A table top floats on four air mounts and must also sway softly, below 2 Hz. In each mount the load goes down a rod into a piston that hangs from a rolling diaphragm. Heights are from the piston's lower shoulder, where the diaphragm lies.

- The diaphragm fits a 40 mm piston. Its fold leaves the wall between 2 and 8 mm up, 5 mm when floating, and stands 3 mm high. The wall must widen upward by 5 degrees a side, to steady tall loads.
- Inner bead: 33 mm mean diameter, 2.2 wide, 2.5 mm high. A loose ring, 4 mm thick with a 24.25 mm bore, clamps it from below, tightened by an 11 mm long M24 x 1.5 nut.
- The 10 mm rod stands on a hard plate, 15.8 mm across and 3 mm thick, and needs 3 mm of sway.
- Around and below is air at up to 6.9 bar. The stem hangs in a tube of 25 mm bore, which starts at -22 mm, below the nut, and is closed at -135 mm when the piston is lowest. Sway ends against it after 3 mm. Above is the open room.
- Load 540 N; a knock adds 150 N sideways.
- 600 a year.

Soft sway comes from hanging the load low. The rod bears 130 mm below the floating fold, which swings at √(9.81 / 0.13) / 2π = 1.4 Hz. So the piston has a stem 132 mm long with a 16 mm well down its middle. The well is open to the room and has air pressure around it, so head, stem and floor are turned from one bar of 6061-T6, without a joint to leak.

The stem is 19 mm across, 3 mm clear of the tube. Its 1.5 mm wall carries 540 / 82 = 7 MPa. If a knock put all 150 N on its tip, 115 mm below the thread, that would add 150 x 115 / 335 = 52 MPa.

The well flares to 22 mm at the top, where the rocking piston comes closest to the rod. The head is 12 mm high, enough for the fold's whole path, with rounded edges for the rubber.

Under it, a 30 mm neck 2 mm long squeezes the bead by a fifth before metal meets metal. Two 4 mm holes on top take a pin spanner while the nut is tightened.

The part in build123d (millimetres):

```python
"""Piston."""

from math import radians, cos, tan
from build123d import *

LEAD_IN = 1
STROKE = 12
FLOAT = 6
CHAMBER_FLANGE = 9
DECK_T = 3
SPIGOT_H = 3
ROLL_R = 1
TAPER = tan(radians(5))  # of the piston's wall: a sinking corner gains area, which keeps a tall load upright
INNER_BEAD_D = 33
BED_W, BED_H = 3, 2  # each bead is squeezed by a fifth, in a bed that closes metal to metal
PISTON_D, PISTON_H, STEM_D, STEM_L = 40, 12, 19, 132
WELL_D, WELL_FLOOR, FLARE_D, FLARE_H, CENTRE_D = 16, 4, 22, 9, 2.5
STEM_THREAD = 24
LIMIT_T = 3
BEAD_RING_T = 4
SPANNER_D, SPANNER_H, SPANNER_PCD = 4, 4, 32
POINT = tan(radians(31))  # a drill's point is this much of its radius long
RING_Z = CHAMBER_FLANGE + DECK_T
LIP_Z = RING_Z + BED_H
PISTON_Z = LIP_Z - FLOAT
SKIRT_Z = PISTON_Z - BED_H - BEAD_RING_T
SKIRT_L = SKIRT_Z - (CHAMBER_FLANGE - SPIGOT_H - STROKE) + LIMIT_T
STEM_THREAD_END = BED_H + BEAD_RING_T + SKIRT_L
PISTON_TOP_D = PISTON_D + 2 * PISTON_H * TAPER
UP, DOWN = (Align.CENTER, Align.CENTER, Align.MIN), (Align.CENTER, Align.CENTER, Align.MAX)


def boss(d, z0, z1, mode=Mode.ADD):
    """A cylinder on the z axis of the current places, between two heights."""
    with Locations((0, 0, min(z0, z1))):
        Cylinder(d / 2, abs(z1 - z0), align=UP, mode=mode)


def bore(d, z0, z1):
    boss(d, z0, z1, Mode.SUBTRACT)


def drilled(d, depth):
    """A blind hole with its point, down from the current places."""
    bore(d, 0, -depth)
    with Locations((0, 0, -depth)):
        Cone(0, d / 2, d / 2 * POINT, align=DOWN, mode=Mode.SUBTRACT)


def rim(part, d, z):
    """The round edge of that diameter and height about the z axis."""
    return part.edges().filter_by(GeomType.CIRCLE).filter_by(lambda e: abs(2 * e.radius - d) + abs(e.arc_center - Vector(0, 0, z)) < 0.01)


with BuildPart() as piston:
    Cone(PISTON_D / 2, PISTON_TOP_D / 2, PISTON_H, align=UP)
    boss(INNER_BEAD_D - BED_W, 0, -BED_H)
    boss(STEM_THREAD, -BED_H, -STEM_THREAD_END)
    boss(STEM_D, -BED_H, -STEM_L)
    bore(WELL_D, PISTON_H, WELL_FLOOR - STEM_L)
    with Locations((0, 0, PISTON_H)):
        Cone(WELL_D / 2, FLARE_D / 2, FLARE_H, align=DOWN, mode=Mode.SUBTRACT)
    fillet(rim(piston, PISTON_D, 0) + rim(piston, PISTON_TOP_D, PISTON_H), ROLL_R)
    chamfer(rim(piston, STEM_D, -STEM_L) + rim(piston, STEM_THREAD, -STEM_THREAD_END), LEAD_IN)
    with Locations((0, 0, PISTON_H)), PolarLocations(SPANNER_PCD / 2, 2):
        drilled(SPANNER_D, SPANNER_H)
    with Locations((0, 0, -STEM_L)):  # a centre for the lathe
        Cone(CENTRE_D / 2, 0, CENTRE_D * cos(radians(30)), align=UP, mode=Mode.SUBTRACT)

result = piston.part
```
